Please design the base cover of a micro servo. It shuts the case, clamps the circuit board, backs the motor and grips the lead.

Datum: plan centre, X lengthwise, base at Z 0. The cover meets a 16.3 x 8.4 mm case at Z 4.2, whose lip hangs 0.5 mm into it, 0.35 mm in from the edge, and stops 1 mm from the axis of each screw. The motor, 4.9 mm across at its rear, ends at Z 1.2, at X -4.175; it must not back out by more than 0.2 mm. The board's underside is at Z 3.6, from X -1.45 to 7.2 and 7.0 mm wide, with its corner at +X and -Y cut off by 2 x 2 mm; only its long edges are free of parts, and its thickness varies a little.

Three 0.8 mm wires, side by side, leave at the +X base edge at 45°, under a sloping tongue of the case whose face follows X + Z = 8.76. The tongue has a flange inside the cover's end wall, 3.5 mm wide, from X 7.3 to 7.8 and down to Z 1.3. They arrive with a 5.5 mm plug on. Screws of 1 mm with 1.7 mm heads enter at (-7.15, 3.2) and (7.15, -3.2), heads seated at Z 0.6. Dusty air, 200,000 a year.

The plug is wider than the three wires, so a closed hole would not let it through. The lead's notch is open to the rim instead, 2.5 mm wide at the base, and the wires are laid in before the cover closes. A 45° ramp below them leaves 0.65 mm to the tongue, which squeezes each wire by 0.15 mm.

For the board, four ribs end 0.36 mm short of it and carry small conical pips, 0.5 mm high and set to crush by 0.14 mm. They touch only the long edges. Their height suits every board: a 0.6 mm board may come 0.1 mm thin or 0.1 mm thick, and they crush by 0.04 mm on the thinnest and by 0.24 mm, about half their height, on the thickest. Pips 0.2 mm high, set to crush by 0.04 mm, would leave the thinnest board 0.06 mm loose, and the thickest would squash them to 0.06 mm, which might keep the cover from closing. A ring 3.6 mm across rises to Z 1.1 behind the motor. Its gap of 0.1 mm keeps the ring from pushing on the motor, yet the motor can't leave its seat.

Each screw head sits in an open corner notch 0.6 mm deep; it bears on a solid corner post that runs up to the rim, and a pad inside closes the rest of the notch with 0.4 mm of material. The walls are 0.6 mm and stepped at the rim, so that the lip covers the seam against dust; at the two screws, where the lip stops, the flat ends of the posts are clamped to the case and close it. PA6 fills them in one moulding.

CAD program (build123d, mm):

```python
"""Bottom cover."""

import math
from build123d import *

LENGTH, THICK, CORNER_R = 16.3, 8.4, 0.7
LOWER_SEAM = 4.2
UPPER_SEAM = 10.3
EDGE_R = 0.2
DRAFT = 0.6
SEAM_CHAMFER = 0.08
WALL, ROOM_R = 0.6, 0.3
LIP_H = 0.5
LIP_STEP = 0.3
LIP_PLAY = 0.05
DECK = UPPER_SEAM - LIP_H  # the gear deck lies sunk in the middle case
UNDER_DECK = DECK - WALL
RIB_T, RIB_DRAFT = 0.5, 0.5
LEAD_IN = 0.3
ROOT_R = 0.15
SCREW_INSET, NOTCH_R, NOTCH_DEPTH = 1.0, 1.05, 0.6
SCREW_CLEAR_D = 1.1
POST_R, PAD_R = 0.95, 1.55  # corner posts, and the pads behind the notches
SCREW_X, SCREW_Y = LENGTH / 2 - SCREW_INSET, THICK / 2 - SCREW_INSET
BASE_SCREWS = [(-SCREW_X, SCREW_Y), (SCREW_X, -SCREW_Y)]
OUTPUT_X, GEAR_CENTRES = 4.0, 4.2
MOTOR_CENTRES = 3.975
PIN_X = OUTPUT_X - GEAR_CENTRES
MOTOR_X = PIN_X - MOTOR_CENTRES
END_PLAY = 0.15
MOTOR_L = 8.0
MOTOR_STOP_D, MOTOR_STOP_GAP = 3.6, 0.1
MOTOR_REAR = UNDER_DECK - MOTOR_L
BOARD_X1 = 7.2
BOARD_W = 7.0
BOARD_T = 0.6
BOARD_PLAY = 0.1
BOARD_Z = LOWER_SEAM - BOARD_T
LEDGE_W = 0.45
BOARD_RIBS = (PIN_X, 4.9)
PIP_D, PIP_TIP_D, PIP_H, PIP_CRUSH = 0.42, 0.3, 0.5, 0.14  # crush pips, which press on a board up to 0.1 thin or thick
WIRE_D, LEAD_X = 0.8, 8.3  # where its slant meets the plane of the base
LEAD_PINCH = 0.15
LEAD_NOTCH_W, LEAD_NOTCH_DRAFT, RAMP_H, JAW_LAND = 2.5, 3, 1.0, 0.15
TONGUE_FLANGE_W, TONGUE_FLANGE_Z = 3.6, 1.3  # its flange bears inside the cover's wall
TONGUE_X = BOARD_X1 + BOARD_PLAY
ON_BASE = (Align.CENTER, Align.CENTER, Align.MIN)
SIDES = (-1, 1)


def level(z):
    return Plane.XY.offset(z)


def corners(screws, r):
    """The case's corners round these screws, reaching r inward from each."""
    reach = 2.5
    with BuildSketch() as sketch:
        for x, y in screws:
            with Locations((x + math.copysign(reach - r, x), y + math.copysign(reach - r, y))):
                RectangleRounded(2 * reach, 2 * reach, r)
    return sketch.sketch


def plan(z, inset=0.0, screws=(), post_r=POST_R):
    """The case's outline at height z, set in by inset, less the corner posts of these screws."""
    posts = corners(screws, post_r) if screws else None
    with BuildSketch(level(z)) as sketch:
        RectangleRounded(LENGTH - 2 * inset, THICK - 2 * inset, max(CORNER_R - inset, ROOM_R))
        if posts:
            add(posts, mode=Mode.SUBTRACT)
    return sketch.sketch


def rib_plan(z, start, end):
    """A rib with round ends, whose crests lie at start and end."""
    run = Vector(*end) - Vector(*start)
    with BuildSketch(level(z)) as sketch:
        with Locations(Vector(*start) + run / 2):
            SlotOverall(run.length, RIB_T, rotation=math.degrees(math.atan2(run.Y, run.X)))
    return sketch.sketch


def edges_at(part, z):
    return part.edges().filter_by(Plane.XY).filter_by_position(Axis.Z, z - 0.01, z + 0.01)


def drafted_block(mouth, depth, inset=0.0, screws=()):
    """The case's outline, less the corner posts of these screws, narrowing away from the height mouth."""
    with BuildPart() as block:
        extrude(plan(mouth, inset, screws), depth)
        sides = block.faces() - block.faces().filter_by(Plane.XY)
        draft(sides, level(mouth), math.copysign(DRAFT, depth))
    return block.part


def jaw(side):
    """Where the plane of the lead's lower (-1) or upper (1) jaw meets the plane of the base."""
    return LEAD_X + side * (WIRE_D - LEAD_PINCH) / math.sqrt(2)


def lead_way(side, play=0.0):
    """The notch for the lead, narrower by play on each side, above one jaw and on out past the case's end."""
    top, flare = LOWER_SEAM + SEAM_CHAMFER, math.tan(math.radians(LEAD_NOTCH_DRAFT))
    if side < 0:
        profile = [(jaw(side) - RAMP_H, RAMP_H), (jaw(side) - JAW_LAND, JAW_LAND), (jaw(side) - JAW_LAND, 0), (LENGTH, 0)]
    else:
        land_x = LENGTH / 2 - JAW_LAND
        profile = [(x, jaw(side) - min(x, land_x)) for x in (TONGUE_X + LIP_PLAY, land_x, LENGTH)]
    with BuildPart() as way:
        with BuildSketch(Plane.XZ):
            Polygon((profile[0][0], top), *profile, (LENGTH, top), align=None)
        extrude(amount=THICK / 2, both=True)
        with BuildSketch(Plane.YZ):
            half = LEAD_NOTCH_W / 2 - play
            Polygon((-half, 0), (half, 0), (half + top * flare, top), (-half - top * flare, top), align=None)
        extrude(amount=LENGTH, mode=Mode.INTERSECT)
    return way.part


def bottom_cover_room():
    """The room for the wires, with the rebates for the lip and the tongue, the ramp and the notch for the lead."""
    block, pads, notch = drafted_block(LOWER_SEAM, WALL - LOWER_SEAM, WALL, BASE_SCREWS), corners(BASE_SCREWS, PAD_R), lead_way(-1)
    with BuildPart() as room:
        add(block)
        fillet(edges_at(room, WALL), ROOT_R)
        extrude(plan(LOWER_SEAM, LIP_STEP, BASE_SCREWS), -LIP_H - END_PLAY)
        extrude(pads, RAMP_H, mode=Mode.SUBTRACT)
        with Locations((jaw(-1) - RAMP_H - LEAD_IN, 0)):
            Box(LENGTH / 2, TONGUE_FLANGE_W, RAMP_H, align=(Align.MIN, Align.CENTER, Align.MIN), mode=Mode.SUBTRACT)
        with Locations((LENGTH / 2 - LIP_STEP, 0, LOWER_SEAM)):
            Box(WALL, TONGUE_FLANGE_W, LOWER_SEAM - TONGUE_FLANGE_Z + END_PLAY, align=(Align.MAX, Align.CENTER, Align.MAX))
        add(notch)
    return room.part


body, room, notches = drafted_block(LOWER_SEAM, -LOWER_SEAM), bottom_cover_room(), corners(BASE_SCREWS, NOTCH_R)
ledge_y, rib_top = BOARD_W / 2 - LEDGE_W - BOARD_PLAY, BOARD_Z + PIP_CRUSH - PIP_H
with BuildPart() as cover:
    add(body)
    fillet(edges_at(cover, 0), EDGE_R)
    add(room, mode=Mode.SUBTRACT)
    with Locations((MOTOR_X, 0, WALL)):
        Cylinder(MOTOR_STOP_D / 2, MOTOR_REAR - MOTOR_STOP_GAP - WALL, align=ON_BASE)
        Cylinder(MOTOR_STOP_D / 2 - RIB_T, MOTOR_REAR - WALL, align=ON_BASE, mode=Mode.SUBTRACT)
    for x in BOARD_RIBS:
        for side in SIDES:
            extrude(rib_plan(WALL, (x, side * ledge_y), (x, side * (THICK / 2 - ROOT_R))), rib_top - WALL, taper=RIB_DRAFT)
            with Locations((x, side * (BOARD_W - LEDGE_W) / 2, rib_top)):
                Cone(PIP_D / 2, PIP_TIP_D / 2, PIP_H, align=ON_BASE)
    extrude(notches, NOTCH_DEPTH, mode=Mode.SUBTRACT)
    with Locations(*BASE_SCREWS):
        Hole(SCREW_CLEAR_D / 2)

result = cover.part
```
